- Joins a 200 W servomotor to a strain wave reducer, on one axis.
- Motor side: 60 mm frame, pilot Ø50 x 3, four M4 screws on Ø70 at 45°. An O-ring 50 x 1 must seal this face.
- Reducer side: flange Ø93, spigot Ø54 x 3, eight M5 on Ø82, the first at 22.5°. These screws come from the motor side and go on through the reducer into the housing. An O-ring 64 x 1.5, in a groove in the reducer's face, seals against this part, which must be flat there.
- Two M4 pillars for a cover stand on the motor side, on the same Ø82 circle at 90° and 270°.
- The motor's shaft, Ø11 x 25, turns in the middle and reaches 13 mm into the reducer's wave generator.
- Motor torque about 1.9 N m at peak; motor 1.3 kg. Its heat leaves through this part.
- Grease inside, clean air outside. 1,200 a year.

Everything here is concentric, so it is turned from 6061 bar and drilled on the mill. The torque is small. What matters is that motor and reducer share one centre line, and aluminium also carries the motor's heat into the housing.

The disc is Ø93, like the reducer's flange, and 12 mm thick. That holds a 3.5 mm deep recess for the reducer's spigot and the Ø50 bore for the motor's pilot. The M4 threads are 7.5 mm deep and blind, so grease can't creep out along them.

A step Ø52.8, 0.8 mm deep, at the motor face squeezes the 1 mm O-ring by a fifth. The eight M5 holes are plain 5.5 mm clearance holes, so one set of screws clamps adapter and reducer to the housing. The pillar threads fall midway between two of them.

CAD program (CadQuery, mm):

```python
"""J3 motor adapter."""

from math import radians, tan
import cadquery as cq

J3_UNIT = dict(flange=93, spline=47, bolts=82)  # size 20
J3_MOTOR = dict(pilot=50, bolts=70, screw=4)  # 200 W
ADAPTER = 12
EDGE = 0.3
PITCH = {4: 0.7}
CLEAR = {5: 5.5}

flange = J3_UNIT["flange"] / 2
pilot = J3_MOTOR["pilot"] / 2
lead = pilot + 1.4
relief = (J3_UNIT["spline"] + 7) / 2

outside = [(flange - EDGE, 0), (flange, EDGE), (flange, ADAPTER - EDGE), (flange - EDGE, ADAPTER)]
inside = [
    (lead + 0.2, 0), (lead, 0.2), (lead, 0.8),
    (pilot + EDGE, 0.8), (pilot, 0.8 + EDGE), (pilot, 8.5 - EDGE), (pilot + EDGE, 8.5),
    (relief, 8.5), (relief, ADAPTER - EDGE), (relief + EDGE, ADAPTER),
]
body = cq.Workplane("XZ").polyline(outside + inside[::-1]).close().revolve(360, (0, 0), (0, 1))

# reducer screws
drills = (
    cq.Workplane("XY")
    .polarArray(J3_UNIT["bolts"] / 2, 22.5, 360, 8)
    .circle(CLEAR[5] / 2)
    .extrude(ADAPTER)
)

# motor screws and pillars
screw = J3_MOTOR["screw"]
r = (screw - PITCH[screw]) / 2
floor = 7.5 + 2 * PITCH[screw]
tap = (
    cq.Workplane("XZ")
    .polyline([
        (0, 0), (screw / 2, 0), (screw / 2, 7.5),
        (r, 7.5), (r, floor), (0, floor + r * tan(radians(20))),
    ])
    .close()
    .revolve(360, (0, 0), (0, 1))
    .val()
)
motor_screws = (
    cq.Workplane("XY")
    .polarArray(J3_MOTOR["bolts"] / 2, 45, 360, 4)
    .eachpoint(lambda loc: tap.moved(loc))
)
pillars = (
    cq.Workplane("XY")
    .polarArray(J3_UNIT["bolts"] / 2, 90, 360, 2)
    .eachpoint(lambda loc: tap.moved(loc))
)

result = body.cut(drills).cut(motor_screws).cut(pillars)
```
